The two folding blades of a drone's propeller each turn on an upright M6 bolt screwed into the hub below. This part ties the bolts' upper ends together.
- Bolts: 66 mm apart, heads just under 11 mm across.
- It rests on a steel bush round each bolt, 9 mm outside, and covers a slippery washer 24 mm across.
- Four hub screws with 5.5 mm heads lie lower down, 19 mm either side of the middle lengthwise and 14 mm crosswise. A key must reach them from above with this part in place.
- At 3,100 rpm each blade pulls outward with 1.8 kN, shared about equally with the hub.
- Rain and spray chemicals.
- 120,000 a year.

Without a tie on top, each bolt would stand as a cantilever and bend outward under its blade. A flat plate in pure tension is enough to prevent that, and at this volume it is blanked and pierced in one stroke from 3 mm 6061-T6, then tumbled and anodised.

The ends are 24 mm wide, to cover the washers fully, and well rounded. Between them the plate narrows to 16 mm, which leaves about 1 mm beside the hub screws' heads for the key.

Half of 1.8 kN is 900 N. At the waist, 16 x 3 = 48 mm², that makes 19 MPa; beside a bolt hole, 17.6 x 3 = 53 mm², it is a little less. The holes are 6.4 mm, so both bolts enter despite small errors in spacing. The plate is the same either way up and either way round.

CAD program (CadQuery, mm):

```python
"""Clamp plate."""

import cadquery as cq

BOTH = (1, -1)
CLAMP_T = 3
PIVOT_R = 33


def whole(half):
    """Corners of the left half, and their mirror image."""
    return half + [(x, -y) for x, y in reversed(half)]


CLAMP_PLAN = [(45, 12), (24, 12), (14, 8), (-14, 8), (-24, 12), (-45, 12)]
CLAMP_HOLES = [(s * PIVOT_R, 0) for s in BOTH]

plate = (
    cq.Workplane("XY")
    .polyline(whole(CLAMP_PLAN))
    .close()
    .extrude(CLAMP_T)
    .edges("|Z and (not (<X or >X))")
    .fillet(10)
    .edges("|Z and (<X or >X)")
    .fillet(11)
    .faces(">Z")
    .workplane(origin=(0, 0, CLAMP_T))
    .pushPoints(CLAMP_HOLES)
    .hole(6.4)
)

result = plate
```
